Between a toy quadcopter's battery and its circuit board goes one piece that fixes the battery and keeps the soft pouch off the board's vias.

- The pouch weighs 3 g with its head and measures 12 x 16.5 mm in plan. Its long lower edges are rounded by 2.2 mm, its front edge by 1.5 mm.
- The board below is flat, apart from the slight relief of vias and tracks.
- A cover limits the height: at most 1 mm between board and pouch.
- The piece must stay hidden under the pouch.
- A hard landing pulls at 50 times the battery's weight, in any direction.
- It is placed by hand through a template, without curing time; 100,000 a year.

Double-sided foam tape holds at once and yields over small bumps, so the pad needs no glue and no curing. It is die-cut from the roll.

A thickness of 0.5 mm keeps the pouch off the vias and takes half of the height allowed. The outline is 9 x 15 mm, which leaves 1.5 mm at each side and 0.75 mm at each end for placing error before the pad shows. The sides run 0.7 mm under the pouch's rounded edges, where the gap opens by only about 0.1 mm.

The landing pull is 0.003 x 9.81 x 50 = 1.5 N. Over the 108 mm² or so under the pouch's flat bottom that is 0.014 MPa, a light load for foam tape. Corners of 1 mm radius are less apt to lift than sharp ones.

CAD program (build123d, mm):

```python
"""Cell pad. Double-sided foam tape: it holds the cell and keeps it off the vias."""

from build123d import *

CELL_PAD_T, CELL_PAD_W, CELL_PAD_L, CELL_PAD_R = 0.5, 9, 15, 1

with BuildPart() as pad:
    with BuildSketch():
        RectangleRounded(CELL_PAD_W, CELL_PAD_L, CELL_PAD_R)
    extrude(amount=CELL_PAD_T)

result = pad.part
```
